This piece ties a moving saddle to one strand of its toothed belt. Heights are from the axis floor, v is measured sideways from the axis's middle.

The belt is 15 mm wide, from height 6 to 21, with its smooth back at v 13.9 and its teeth toward the middle. A toothed wedge, 30 mm long and 5 to 19.7 high, presses on the teeth. Its back slants by 15 degrees, from v −1.9 at its foot to v 2.0 at its top. An M3 screw at v 6 draws it upward with 500 N, which squeezes the belt with about 700 N. The belt pulls up to 157 N.

The saddle's flat underside is at height 24; two M4 screws come down through it, 10 mm either side of the middle, at v −4. An 8 mm hole in the saddle, over the M3 screw, takes that screw's head and lets the key in. Keep clear of the returning strand at v −10.2 and a guide block at v 18. Three go in each machine, 900 a year.

The wedge needs a slanted wall behind it, the belt a straight wall, and the screw a roof to pull against. That makes an upside-down U, 35 mm long, milled from a sawn 6061-T6 block. The slant is cut in a second set-up on an angle plate.

The straight wall stands at v 13.9 and is 3.6 mm thick, which leaves 0.5 mm to the guide block. The other leg widens upward with the slant, and so has room for the two M4 threads, 10 mm deep.

The roof is the weak section. Its underside lies 0.2 mm above the belt, so only 2.8 mm remain below the saddle. Squeeze and screw pull together give about 200 MPa beside the 4 mm screw hole, against a yield of some 275 MPa. The saddle lies on top and keeps the roof's outer edge from lifting. Tumbling breaks the edges.

CAD program (FreeCAD, mm):

```python
"""Belt clamp."""

import math
import FreeCAD as App
import Part
from FreeCAD import Vector

BLOCK_TOP = 24
BELT_PITCH, PULLEY_TEETH, BELT_W, BELT_LOW = 5, 16, 15, 6  # HTD 5M
PITCH_R = BELT_PITCH * PULLEY_TEETH / (2 * math.pi)
BACK_R = PITCH_R + 1.17
CLAMP_L, CLAMP_V, CLAMP_SCREW, CLAMP_ROOF = 35, (-8, 17.5), (10, -4), BELT_LOW + BELT_W + 0.2
WEDGE_ANGLE = 15
WEDGE_W = (BELT_LOW - 1, CLAMP_ROOF - 1.5)
WEDGE_BACK = 2
WEDGE_SCREW_V = 6
PITCH = {3: 0.5, 4: 0.7, 5: 0.8, 6: 1.0, 8: 1.25}
BOTH = (-1, 1)


def drill(x, y, top, d, depth):
    return Part.makeCylinder(d / 2, depth, Vector(x, y, top - depth))


def tap(x, y, top, m, depth):
    pitch = PITCH[m]
    thread = drill(x, y, top, m, depth)
    core = drill(x, y, top, m - pitch, depth + 1.6 * pitch)
    return thread.fuse(core)


CLAMP_SCREWS = [(side * CLAMP_SCREW[0], CLAMP_SCREW[1]) for side in BOTH]


def wedge_back(w):
    """Where the slanted faces of clamp and wedge lie at that height."""
    return WEDGE_BACK + (w - WEDGE_W[1]) * math.tan(math.radians(WEDGE_ANGLE))


def make_belt_clamp():
    """Straddles one strand of the belt and its wedge."""
    low = WEDGE_W[0]
    clamp = Part.makeBox(CLAMP_L, CLAMP_V[1] - CLAMP_V[0], BLOCK_TOP - low, Vector(-CLAMP_L / 2, CLAMP_V[0], low))

    points = [(wedge_back(low), low), (BACK_R, low), (BACK_R, CLAMP_ROOF), (wedge_back(CLAMP_ROOF), CLAMP_ROOF)]
    profile = Part.makePolygon([Vector(-CLAMP_L / 2, y, z) for y, z in points + points[:1]])
    clamp = clamp.cut(Part.Face(profile).extrude(Vector(CLAMP_L, 0, 0)))

    for x, y in CLAMP_SCREWS:
        clamp = clamp.cut(tap(x, y, BLOCK_TOP, 4, 10))
    # runs out into the open channel below the roof
    clamp = clamp.cut(drill(0, WEDGE_SCREW_V, BLOCK_TOP, 4, BLOCK_TOP - CLAMP_ROOF + 1))
    return clamp.removeSplitter()


result = make_belt_clamp()
Part.show(result)
```
